The shin tube of a leg prosthesis has a small load-sensing board at its lower end. The tube above is open to water and is cut to suit each wearer, so the board needs a roof of its own. Heights are from the top of the spigot that holds the board.

- Tube: aluminium, 30 mm bore. The spigot fills it up to height 0, with a flat rim from 28 to 29.1 mm across.
- The board lies just below the rim. Its plugged-in lead needs 7 mm of height over a 26 mm circle.
- The lead, 2 mm thick, leaves upward through a rubber grommet made for a 5 mm hole in 1.5 mm sheet.
- A drain hole in the tube's wall has its lowest edge at 9.5 mm; no water may stand below it.
- IP68, never opened in service. 1,000 a year.

Two heights fix the shape: the lead needs 7 mm below, and the roof should reach the drain's lowest edge at 9.5 mm. A cup turned upside down does both. Its skirt is 8 mm high and stands on the spigot's rim, so the fitter can't push it too deep. Its roof is 1.5 mm thick, as the grommet asks, with a 5 mm hole in the middle. Its top is level with the drain and its edge is square, so water runs off: a 0.5 mm chamfer there would leave a gutter against the tube's wall, 0.5 mm below the drain, where water would stand. For the same reason the adhesive must fill the gap round the plug right up to the roof's top. The fitter coats the plug's side up to the edge, pushes it home, fills any hollow that is left, and wipes the rest flush with the roof and out of the drain.

As it is never opened, I bond it in and save a seal groove. The outside is 29.8 mm, which leaves 0.1 mm for adhesive all round, and the skirt gives the bond its length. A flat disc would have only a 1.5 mm edge to hold by.

It is turned from 6061, like the tube, so both grow alike with heat. The skirt's wall is 1.4 mm; nothing loads it but water pressure.

The model, in CadQuery:

```python
"""Tube plug. Seals the load board's room, so that the tube above it can be cut to length; the lead leaves through a grommet.
Origin in the roof's underside, 8 mm above the spigot's top."""

import cadquery as cq

TUBE_D = 34
TUBE_WALL = 2
GROMMET_D = 5
BASE_LID_T = 1.5

TUBE_BORE = TUBE_D - 2 * TUBE_WALL
TUBE_PLUG = (27, 8)

r, (hollow, length) = TUBE_BORE / 2 - 0.1, TUBE_PLUG

# The roof's edge is square, and adhesive fills the gap round it flush with the top: in a chamfer, water would stand below the drain
plug = (
    cq.Workplane("XZ")
    .polyline([
        (hollow / 2, 0),
        (hollow / 2, -length),
        (r - 0.4, -length),
        (r, 0.4 - length),
        (r, BASE_LID_T),
        (GROMMET_D / 2, BASE_LID_T),
        (GROMMET_D / 2, 0),
    ])
    .close()
    .revolve(360, (0, 0), (0, 1))
)

result = plug
```
